- Bridges the gap between a mower's frame leg and the beam that carries its track wheels.
- Datum: the leg's outer face. The leg is an upright steel plate 8 mm thick and at least 100 mm wide; the beam's flange, 4 mm thick, stands parallel to it at 36 mm.
- About the joint's centre, the leg ends 30 mm below and the flange ends 38 mm above. At the front joints the flange steps down at the centre: from there forward it ends only 22 mm above. A spanner window in it comes to 34 mm behind that centre. Both faces must leave room for a weld all round.
- The leg has a 10 mm vent hole at that centre.
- Worst load: 2,010 N upward at the track's middle, 94 mm from the datum, when one end wheel takes a bump. The wheel also twists the joint.
- Mud, water and stones. 2,000 needed a year.

The piece is short, bent and twisted, and welded at both ends. A closed section takes both loads, so I saw it from rectangular tube in S235: 60 x 40 x 3, cut square to 36 mm. No drilling is needed, because the leg already vents the closed space.

The 60 mm side lies fore and aft, which gives a long weld against twist. The 40 mm side is upright and leaves 10 mm of leg below it for the fillet.

At the front joints, a tube set on the centre would leave only 2 mm of flange above its front half, too little for a 3 mm fillet. The two front tubes of each mower are therefore welded 4 mm lower, which leaves 6 mm of flange above and 6 mm of leg below. The vent still opens into them. All four tubes are cut alike, so the model below serves for both heights.

At the leg the moment is 2,010 x 94 = 189 N m. The section modulus is about 6,800 mm³, so the stress is 28 MPa. Strength would allow a lighter tube. The size is there for weld length and stiffness, and a 3 mm wall joins well to the 4 mm flange.

The part in build123d (millimetres):

```python
"""Outrigger."""

from build123d import *

HEAVY = 8
TUBE_W = 25
FRAME_IN = 260
FRAME_OUT = FRAME_IN + TUBE_W
OUTRIGGER_W = 60
OUTRIGGER_H = 40  # the two front tubes are welded 4 below the joint's centre
OUTRIGGER_WALL = 3
OUTRIGGER_R = 5
TRACK_X = 387
BEAM_W = 116
GEAR_X = FRAME_OUT + HEAVY
OUTRIGGER_L = TRACK_X - BEAM_W / 2 - GEAR_X


def tube_section(w, h, wall, r):
    with BuildSketch(mode=Mode.PRIVATE) as sketch:
        RectangleRounded(w, h, r)
        RectangleRounded(w - 2 * wall, h - 2 * wall, r - wall, mode=Mode.SUBTRACT)
    return sketch.sketch


with BuildPart() as part:
    extrude(tube_section(OUTRIGGER_W, OUTRIGGER_H, OUTRIGGER_WALL, OUTRIGGER_R), OUTRIGGER_L)

result = part.part
```
